On top of a robot's rear base box sits a small circuit board with two AA cells, which keep the position encoders alive. A lid has to cover it and come off easily when a cell is changed.

- Seat: a milled flat, 78 × 282 mm with R11 corners. All positions are from its centre.
- Two M5 threads, 128 mm either way along the length, right through a wall 10 mm thick into the box.
- The board is 60 × 110 mm, centred 45 mm toward one end. Its top is 7.6 mm above the seat, and cells and leads need about 20 mm over that.
- A cable hole of 48 mm lies 70 mm toward the other end and must stay clear.
- Dust and splashing water from all sides; the joint is closed with face sealant.
- Screw heads must not stand proud.
- Needed: 400 a year.

Board and cells need about 28 mm of height, so the lid is a shallow box: 34 mm high outside and 30 mm inside, with 4 mm walls. It is sand cast in A356, which gives the box and its screw posts in one piece without a weld that could leak. Sides lean 2° inside and out to leave the mould.

Its foot is 76 × 280 mm, 1 mm clear of the seat's edge all round. The inside is 68 mm wide at the foot, which passes the 60 mm board.

Two solid posts at the ends carry the screws down to the seat, so tightening doesn't bend the roof. They begin 119 mm from the centre, and the board ends at 100. The heads lie in counterbores 6 mm deep, 1 mm below the top. From there an M5 × 35 passes 28 mm of post and takes 7 mm of thread.

The threads run right through the wall, so water that stands in a counterbore could creep past the head of a dry screw and along its thread into the box. Both screws therefore go in with low-strength thread sealant, which still lets them out with a hand key and is put on fresh at each change of cells. Water could also spread from the screw hole under the post and into the lid, so the face sealant runs round each hole too, where the foot of the post leaves it a land 5 mm wide.

CAD program (CadQuery, mm):

```python
"""Battery lid."""

import math
import cadquery as cq

CLEAR = {3: 3.4, 4: 4.5, 5: 5.5, 6: 6.6, 8: 9, 10: 11, 12: 13.5, 16: 18}  # ISO 273
SINK = {3: 6.5, 4: 8, 5: 9.5, 6: 11, 8: 14.5, 10: 17.5, 12: 20, 16: 26}  # counterbores for ISO 4762
LID_SIZE, LID_H, LID_WALL = (76, 280), 34, 4
LID_SCREWS = [(0, -128), (0, 128)]


def oblong(size, radius):
    return cq.Sketch().rect(*size).vertices().fillet(radius)


def battery_lid_skin():
    lid = cq.Workplane("XY").placeSketch(oblong(LID_SIZE, 10)).extrude(LID_H, taper=2)
    return lid.faces(">Z").edges().fillet(4)


def battery_lid_room():
    room = (
        cq.Workplane("XY")
        .placeSketch(oblong([s - 2 * LID_WALL for s in LID_SIZE], 6))
        .extrude(LID_H - LID_WALL, taper=2)
        .faces(">Z")
        .edges()
        .fillet(3)
    )
    for x, y in LID_SCREWS:
        top = cq.Plane((x, y + math.copysign(6, y), LID_H), (1, 0, 0), (0, 0, -1))
        room = room.cut(cq.Workplane(top).placeSketch(oblong((18, 30), 8.9)).extrude(LID_H, taper=2))
    return room


# thread sealant on the screws and face sealant round the holes keep water out
result = (
    battery_lid_skin()
    .cut(battery_lid_room())
    .faces(">Z")
    .workplane(origin=(0, 0, LID_H))
    .pushPoints(LID_SCREWS)
    .cboreHole(CLEAR[5], SINK[5], 6)
)
```
